Drips from a duct must not get under the lid of a robot's cable room. Please design the seal.

The lid is a 3 mm aluminium disc, 316 mm across, held by nine M3 screws evenly spaced on a 306 mm circle. It lies on a flat milled rim, 320 mm across outside; the room inside it reaches 296 mm at its widest, under a 1 mm chamfer. The robot's frame lies 5 mm above the rim, so the closed joint may be 2 mm thick at most. Fitters take the lid off now and then and put the same seal back. Dry hall, 5 to 40 °C, no pressure. We need 300 a year.

The seal only keeps out drips, under a thin lid with nine small screws, so it must close under little force. Closed-cell foam does that and doesn't soak up water. A solid rubber ring would need more force and could bow the lid between screws.

I take 1.5 mm sheet, squeezed to about 1 mm. With the 3 mm lid that makes 4 mm, which leaves 1 mm under the frame.

The shape is a plain ring, 316 mm outside like the lid and 296 mm inside, so it is 10 mm wide all round and, where the room is widest, overhangs only the chamfer. Nine 3.4 mm holes lie in the middle of that width, with 3.3 mm of foam on each side, and the screws keep the ring in place. It is laser cut from sheet, which needs no tool.

CAD program (build123d, mm):

```python
"""Lid gasket."""

from build123d import *

ROOM_R = 148
LID_D = 316
LID_SCREW_R = 153
LID_SCREWS = 9
GASKET_T = 1.5
CLEAR = {3: 3.4, 4: 4.5, 5: 5.5, 6: 6.6, 8: 9, 10: 11}  # ISO 273, medium
LID_SCREW_PLACES = PolarLocations(LID_SCREW_R, LID_SCREWS).local_locations


def lid_gasket_plan():
    with BuildSketch() as plan:
        Circle(LID_D / 2)
        Circle(ROOM_R, mode=Mode.SUBTRACT)
        with Locations(*LID_SCREW_PLACES):
            Circle(CLEAR[3] / 2, mode=Mode.SUBTRACT)
    return plan.sketch


plan = lid_gasket_plan()
thickness = GASKET_T

with BuildPart() as piece:
    extrude(plan, thickness)

result = piece.part
```
